Design the arm that carries one motor of a small racing quadcopter. Measure x outward from the craft's centre and y across. Two plates clamp the arm from the centre out to x = 37.5. Screws pass at (21.6, 0) and (33.8, 6.9), both M3, and at (32.0, -9.0), M2.5. Neighbouring arms are mirror images, and I want one part for all of them.

The motor axis is at x = 109. Its 22 mm base takes M3 screws on a 16 mm circle, at 45 degrees to the arm; other makes use 19 mm. A 7 mm clip and the shaft's end hang 2 mm below the base. A 13.5 mm wide speed controller lies flat on top from x = 39 to 72. A 16 mm strap crosses the centre, so stay 8.3 mm clear of the two vertical planes through the centre at 45 degrees to the arm.

A crash puts 300 N vertically on the motor axis. It flies outdoors. We need 4,000 a year.

Bending at the narrow part decides this piece. I take carbon laminate of 600 MPa, 4 mm thick, and rout it as a flat profile. With every cut square through the sheet, the arm works either way up and serves both hands.

The shank is 14 mm wide, just more than the controller. It reaches full narrowness 64 mm from the motor axis, where 300 N gives 300 x 64 / 37.33 = 514 MPa. At 3 mm thick it would be 914 MPa.

The root widens to 23 mm round the two outer screws and ends in a right-angled point. The point's sides run parallel to the 45 degree planes, 8.5 mm from them, which leaves the strap its channel.

The outer end is an eight-sided pad, 24.6 mm across. Four radial slots take screws from the 16 to the 19 mm circle and leave about 1.7 mm of laminate outside them. An 8.5 mm centre hole clears the clip.

CAD program (OpenSCAD, mm):

```openscad
// Arm.

$fn = 96;

motor_radius = 109;
arm_t = 4;
arm_half = 7;
// eight-sided motor pad, from the motor's axis
pad_half = 12.3;
pad_tip = 12.5;
pad_tip_half = 5.5;
pad_corner = 6;
pad_start = -7;
// motor mount 16 x 16 and 16 x 19, M3
arm_hole_d = 8.5;
motor_pcd = 16;
motor_pcd_long = 19;
m3_clear = 3.2;
m25_clear = 2.7;
stack_pitch = 30.5;  // standard 30.5 mm board stack
arm_bolt = [28.8, 19];
bracket_in = 14;
bracket_t = 4.5;
bracket_bolt = [bracket_in + bracket_t / 2, 29];
stack_bolt = [stack_pitch / 2, stack_pitch / 2];
arm_root = [
    [41, arm_half, 6], [36.5, 10.5, 3], [22.5, 10.5, 4], [12, 0, 2],
    [24.5, -12.5, 4], [35, -12.5, 3], [42, -arm_half, 8]
];

function unit(v) = v / norm(v);

// The arc of radius r that rounds corner p between its neighbours a and b.
function rounded(a, p, b, r) =
    let (
        u = unit(a - p),
        v = unit(b - p),
        half = acos(u * v) / 2,
        centre = p + unit(u + v) * r / sin(half),
        from = p + u * r / tan(half) - centre,
        start = atan2(from.y, from.x),
        sweep = sign(cross(-u, v)) * (180 - 2 * half),
        steps = max(2, ceil($fn * abs(sweep) / 360))
    )
    [for (i = [0:steps]) centre + r * [cos(start + sweep * i / steps), sin(start + sweep * i / steps)]];

// A polygon through corners [x, y, radius].
module outline(corners) {
    n = len(corners);
    xy = [for (c = corners) [c.x, c.y]];
    polygon([
        for (i = [0:n - 1])
            each rounded(xy[(i + n - 1) % n], xy[i], xy[(i + 1) % n], corners[i].z)
    ]);
}

// A hole of the centre plates, as it lies along and across an arm.
function on_arm(point) = [(point.x + point.y) * cos(45), (point.x - point.y) * cos(45)];

// The corners of the arm's tip on its +y side.
tip = [
    [motor_radius + pad_tip, pad_tip_half, 1.5],
    [motor_radius + pad_corner, pad_half, 1.5],
    [motor_radius + pad_start, pad_half, 1.5],
    [motor_radius - 15.5, arm_half, 14]
];

module motor_holes() {
    circle(d = arm_hole_d);
    for (a = [45:90:315])
        rotate(a)
            hull()
                for (pcd = [motor_pcd, motor_pcd_long])
                    translate([pcd / 2, 0])
                        circle(d = m3_clear);
}

module arm() {
    linear_extrude(height = arm_t, center = true)
        difference() {
            outline(concat(
                tip,
                arm_root,
                [for (i = [len(tip) - 1:-1:0]) [tip[i].x, -tip[i].y, tip[i].z]]
            ));
            translate([motor_radius, 0])
                motor_holes();
            for (bolt = [arm_bolt, stack_bolt])
                translate(on_arm(bolt))
                    circle(d = m3_clear);
            translate(on_arm(bracket_bolt))
                circle(d = m25_clear);
        }
}

arm();
```
